Children push toys whose motors are geared down, and strip the gears. This part links shaft and wheel, passes the motor's 75 mN m, and lets go at about 80. It also keeps the wheel on against a 90 N pull. Along the axle, outward from the toy's middle:

- Shaft: 6.2 in diameter up to a shoulder at x 86.3, then a hexagon 4.9 across to 89.2.
- Hub cap: clamped by a screw in the shaft, it bears at x 90.5 with a hexagonal key, 4.75 across and 1 long. Inside, it leaves room up to x 88.4 at radius 13.4.
- Wheel: turns freely on the shaft, with a 6.4 bore. Its hub ends at x 86.1. Its face, at x 85, has twelve radial notches at radius 12.6, each 2.4 long, 1.3 wide and 0.35 deep, with 35° flanks.

Four per toy, 400,000 a year.

A spring that rides over the notches does the job in one piece, moulded in acetal, which flexes often without tiring and slides well.

Three arms, 3.6 wide and 1 thick, reach from an 8.4 hub to noses at radius 12.6. The noses are pressed 0.15 into their notches, so there is no rattle, and must lift 0.5 to get out. With 8.4 of free length and 2.7 GPa, that takes 3 × 2700 × 0.3 × 0.5/8.4³ = 2.05 N per arm. On 35° flanks with about 10° of friction angle, three arms slip at 3 × 2.05 × tan 45° × 12.6 = 77 N mm. The root sees 2.05 × 8.4/0.6 = 29 MPa. The margin over the motor is thin, so slip torque must be tested.

A hexagonal hole, 5 across, keys both shaft and cap. The hub is clamped between shoulder and cap, 0.2 clear of the wheel's hub, and so keeps the wheel on.

The model, in CadQuery:

```python
"""Clutch. Keyed to the shaft's hexagon; its arms drive the wheel by their noses, and click over before a pushed toy strips its gears. Its hub keeps the wheel on. The axle lies along z, and z is the brief's x."""

import math
import cadquery as cq

DRAFT = 0.6
WEB_X = 83.5
WEB_WALL = 1.5
HUB_X = 84.6
HUB_TOP = 90.5
HUB_D = 8.4
HUB_PLAY = 0.2
HEXAGON = 5
CLUTCH_ARMS, CLUTCH_ARM, CLUTCH_R, CLUTCH_PRELOAD = 3, (3.6, 1), 12.6, 0.15  # an arm's width and thickness
NOSE_SIZE = (1.6, 1.8)
NOSE_TIP = 0.3
NOSE_FLANK = 35
NOTCH_DEEP = 0.35


def tan(degrees):
    return math.tan(math.radians(degrees))


def boss(top, d, length, draft=DRAFT):
    """A round boss that widens downwards from its free end, which lies at the top."""
    low = top - length
    profile = [(0, top), (d / 2, top), (d / 2 + length * tan(draft), low), (0, low)]
    return cq.Workplane("XZ").polyline(profile).close().revolve(360, (0, 0, 0), (0, 1, 0))


def hexagon(across, low, high):
    """It narrows from low to high by its draft."""
    corners_d = across / math.cos(math.radians(30))
    return cq.Workplane("XY").workplane(offset=low).polygon(6, corners_d).extrude(high - low, taper=DRAFT)


CLUTCH_X = HUB_X + WEB_WALL + HUB_PLAY
WEB_TOP = WEB_X + WEB_WALL


def detent(tip, top, long):
    """A nose of the clutch, or its notch: a wedge along the radius, with a flat tip."""
    half = NOSE_SIZE[1] / 2
    side = [(NOSE_TIP / 2, tip), (half, tip + (half - NOSE_TIP / 2) * tan(NOSE_FLANK)), (half + 0.02, top)]
    return (
        cq.Workplane("YZ")
        .workplane(offset=CLUTCH_R - long / 2)
        .polyline(side + [(-y, z) for y, z in side[::-1]])
        .close()
        .extrude(long)
    )


wide, thick = CLUTCH_ARM
angles = [i * 360 / CLUTCH_ARMS for i in range(CLUTCH_ARMS)]

arm = cq.Workplane("XY", origin=(0, 0, CLUTCH_X)).box(
    CLUTCH_R + NOSE_SIZE[0] / 2, wide, thick, centered=(False, True, False)
)
nose = detent(WEB_TOP - NOTCH_DEEP - CLUTCH_PRELOAD, CLUTCH_X, NOSE_SIZE[0])

clutch = cq.Workplane("XY", origin=(0, 0, CLUTCH_X)).circle(HUB_D / 2).extrude(thick)
for angle in angles:
    clutch = clutch.union(arm.rotate((0, 0, 0), (0, 0, 1), angle))
clutch = clutch.edges("|Z").fillet(0.6)

clutch = clutch.union(boss(HUB_TOP, HUB_D - 0.2, HUB_TOP - CLUTCH_X - thick))
for angle in angles:
    clutch = clutch.union(nose.rotate((0, 0, 0), (0, 0, 1), angle))

result = clutch.cut(hexagon(HEXAGON, CLUTCH_X, HUB_TOP))
```
